A gas-charged counterbalance hangs between two lugs of a robot's turret and swings through less than 35° as the arm moves. Design the pin on which it swings; there is one on each side.

Datum is the lug's outer face. The lug is 35 mm thick, with a reamed 25 mm bore. Its outer face is flat and free for 72 mm round the bore, and may be drilled and tapped. After a gap of 3.5 mm follows the counterbalance's dry-running bush, 25 mm bore and 20 mm long. Behind the bush 6 mm are free.

Each pin carries 17 kN in normal work and 23.6 kN at the highest rated pressure, square to its axis. It must neither turn in the lug nor work its way out, and must come out for service from the outer side. 600 a year.

The pin is a cantilever: the load acts at mid-bush, 13.5 mm from the lug. At 23.6 kN that bends it with 319 N m, or 208 MPa on a 25 mm section. Quenched and tempered 42CrMo4 bears this well. Where the bush runs, the surface is hardened and ground, because a dry bush wears on a soft or rough pin.

The shank is 24.97 mm, which slides into the reamed bore by hand. It is 60 mm long: 35 + 3.5 + 20 mm takes it through the bush, with 1.5 mm over for the chamfer.

A head, 66 mm across and 8 mm thick, stops the pin going in too far. Two M6 screws through it, on a 48 mm circle, keep it from turning and coming out. Their threads in the lug stay 8.5 mm clear of the bore. Turning from bar makes shank and head in one piece.

CAD program (CadQuery, mm):

```python
"""Trunnion pin."""

import cadquery as cq

CLEAR = {3: 3.4, 4: 4.5, 5: 5.5, 6: 6.6, 8: 9, 10: 11, 12: 13.5, 16: 17.5, 24: 25}

BRACKET_T = 35
PIN_D = 25
PIN_PLAY = 0.03
BUSH_L = 20
TRUNNION_HEAD = (66, 8, 48)

TRUNNION_PIN_L = BRACKET_T + BUSH_L + 5

long = TRUNNION_PIN_L
head = TRUNNION_HEAD
m = 6
edge = 1

pin = (
    cq.Workplane("XY", origin=(0, 0, -long))
    .circle((PIN_D - PIN_PLAY) / 2)
    .extrude(long)
    .faces("<Z")
    .edges()
    .chamfer(edge)
)

# head screws
flange = (
    cq.Workplane("XY")
    .circle(head[0] / 2)
    .extrude(head[1])
    .faces(">Z")
    .edges()
    .chamfer(edge)
    .faces(">Z")
    .workplane(origin=(0, 0, head[1]))
    .polarArray(head[2] / 2, 0, 360, 2)
    .hole(CLEAR[m])
)

result = pin.union(flange)
```
